Four cams and their spacers are threaded on the end of a clockwork barrel, and one screw holds the stack together. This part lies between the screw and the top cam.

- The cams have a bore of 5 mm with a flat, which drives them. The spacers between them are 8 mm across.
- The barrel's end stops 0.3 mm below the upper face of the top cam, and is tapped M1.6 in its middle.
- The screw's head is 3 mm across and 1 mm high.
- The case's ceiling is 1.7 mm above the top cam and must not be touched.
- The top cam's working edge comes within about 5.5 mm of the axis, and a lever runs on it.
- The stack turns once in about 14 seconds.
- One per box, 150 a year.

A 3 mm screw head would fall into the cam's 5 mm bore, so something has to bridge it. A plain disc of 8 mm does: it bears on a ring 1.5 mm wide round the bore, directly above the spacers, so the clamping force runs straight down the stack. Its edge, at 4 mm from the axis, stays well inside the lever's track.

The barrel's end lies 0.3 lower than the cam. The screw therefore pulls the washer on the cams and never on the shaft.

Head and washer share 1.7 mm of height. At 0.3 thick, the washer leaves 0.4 under the ceiling. It needs no flat of its own, since the cams are driven by theirs. It is cut by laser from brass sheet, with a 1.7 hole for the screw.

The model, in build123d:

```python
"""Cam washer."""

from build123d import *

CAM_WASHER_T = 0.3
SPACER_D = 8


def disc(centre, d):
    return Face(Wire.make_circle(d / 2, Plane((*centre, 0))))


faces = [disc((0, 0), SPACER_D)]
thickness = CAM_WASHER_T
holes = [((0, 0), 1.7)]
windows = ()
origin = (0, 0)

with BuildPart() as piece:
    with BuildSketch():
        with Locations((-origin[0], -origin[1])):
            for face in faces:
                add(face)
            for face in [*windows, *(disc(*hole) for hole in holes)]:
                add(face, mode=Mode.SUBTRACT)
    extrude(amount=thickness)

result = piece.part
```
